This rod passes through a fixed holder and returns a carriage by means of a coil spring. Datum: the holder's front face; distances run rearward.

- Holder: 22 mm thick, with a 15 mm bore.
- In front of it sits a polyurethane bush, 13.5 mm bore and 16 mm long, which stops the return.
- Behind it sits the spring: 14.8 mm inside, 120 mm long as fitted, 147 free. It must not buckle.
- Both are held by 4 mm thick M8 washers and 9.2 mm high self-locking nuts. The spring's nut must be able to shorten it by another 8 mm.
- The carriage's lug starts at 160 mm. It is 12 mm thick, with an M8 thread, and is locked by a 6.8 mm nut behind.
- Loads: 640 N steady, about 3,100 N when the carriage runs home.
- 150 a year.

Bush and spring both need guiding, and both ends need threads, so this is a stepped rod turned from bright C45 bar, 212 mm long.

The body is 13 mm in diameter. It fits the bush, clears the spring by 0.9 mm a side to keep it from buckling, and passes the holder with 1 mm all round.

The front shoulder lies 16 mm ahead of the holder, so the stop nut tightens against it through its washer and doesn't squeeze the bush. The body ends at 134 mm, 8 mm ahead of the spring's washer, which is the adjustment asked for. From there a 47 mm M8 end takes washer, nut, lug and lock nut.

The weakest sections are the 6.2 mm thread reliefs, with 30 mm². The shock puts 103 MPa on them, well within C45.

The part in build123d (millimetres):

```python
"""Spring rod. M8 at both ends; z = 0 is its front shoulder."""

from build123d import *

LEAD_IN = 0.5
RELIEF_D, RELIEF_L = 6.2, 2.5  # run-out of a turned M8 thread
ROD_D = 13
HOLDER_X0 = -48
HOLDER_SEAT_X = -26
SPRING_FITTED = 120
PRELOAD_TRAVEL = 8
CUSHION = (13.5, 24, 16)  # the home stop; a free return of 6.6 J squeezes it by 30%
SPRING_X, ROD_X = HOLDER_SEAT_X + SPRING_FITTED, HOLDER_X0 - CUSHION[2]
ROD_FRONT, ROD_BODY, ROD_REAR = 15, SPRING_X - PRELOAD_TRAVEL - ROD_X, 47


def turned(profile):
    """A solid of revolution about z through (radius, z) corners."""
    with BuildPart(mode=Mode.PRIVATE) as body:
        with BuildSketch(Plane.XZ):
            Polygon(*profile, align=None)
        revolve(axis=Axis.Z)
    return body.part


def rod_profile():
    relief, body, rear = RELIEF_D / 2, ROD_D / 2, ROD_BODY + ROD_REAR
    return [(0, -ROD_FRONT), (3, -ROD_FRONT), (4, 1 - ROD_FRONT), (4, -RELIEF_L), (relief, -RELIEF_L), (relief, 0), (body - LEAD_IN, 0), (body, LEAD_IN),
            (body, ROD_BODY - LEAD_IN), (body - LEAD_IN, ROD_BODY), (relief, ROD_BODY), (relief, ROD_BODY + RELIEF_L), (4, ROD_BODY + RELIEF_L), (4, rear - 1), (3, rear), (0, rear)]


with BuildPart() as rod:
    add(turned(rod_profile()))

result = rod.part
```
